A steering servo in a small robot car turns a plastic wheel, 20.6 mm across, and this part carries the motion from that wheel to the ball of a steering link. Taking the shaft's axis and the wheel's front face as datum, the wheel has an M3 screw at its centre and M2 holes 7.5 mm out, and the ball's centre lies 15.5 mm from the axis and 8.5 mm in front, on an M3 screw whose 5.5 mm locknut sits behind this part; at full lock a 3 mm rod passes 3.5 mm in front of the wheel's face. The servo stalls at 0.9 N m, which puts up to 102 N on the ball at full lock, 83 N of it along the part; 2,000 are needed a year.

All the holes lie in one plane, so a flat plate does the job: 2 mm 5052 aluminium, laser-cut and anodised.

The outline is two round ends joined by tangents. The hub's 10 mm radius backs almost the whole plastic wheel, and two M2 screws at 7.5 mm carry the torque, so the centre screw only has to hold the part on. The 5 mm radius at the eye leaves metal all round the ball's screw. At 15.5 mm out, the locknut clears the wheel's rim by 2 mm.

The ball stands in front of the plate, so a pull along the arm bends it: 83 N x 7.5 mm over a section 12.6 mm wide gives about 74 MPa, well under the yield near 190. The thin plate also leaves room for low screw heads behind the passing rod.

The model, in CadQuery:

```python
"""Servo arm."""

import math
import cadquery as cq

SIDES = (-1, 1)  # left, right
CLEAR = {2: 2.3, 3: 3.3}  # holes for screws
SHEET = 2
ARM_R = 15.5
ARM_SCREW_R = 7.5
ARM_HUB_R = 10
ARM_EYE_R = 5


def lever(hub, eye, reach, thickness):
    """Two round ends and their tangents: the hub at the origin, the eye at reach along y."""
    lean = math.asin((hub - eye) / reach)
    low, high = (hub * math.cos(lean), hub * math.sin(lean)), (eye * math.cos(lean), reach + eye * math.sin(lean))
    return (
        cq.Workplane("XY")
        .moveTo(*low)
        .lineTo(*high)
        .threePointArc((0, reach + eye), (-high[0], high[1]))
        .lineTo(-low[0], low[1])
        .threePointArc((0, -hub), low)
        .close()
        .extrude(thickness)
    )


def servo_arm():
    main_holes = (
        cq.Workplane("XY")
        .pushPoints([(0, 0), (0, ARM_R)])
        .circle(CLEAR[3] / 2)
        .extrude(SHEET)
    )
    screw_holes = (
        cq.Workplane("XY")
        .pushPoints([(s * ARM_SCREW_R, 0) for s in SIDES])
        .circle(CLEAR[2] / 2)
        .extrude(SHEET)
    )
    return lever(ARM_HUB_R, ARM_EYE_R, ARM_R, SHEET).cut(main_holes).cut(screw_holes)


result = servo_arm()
```
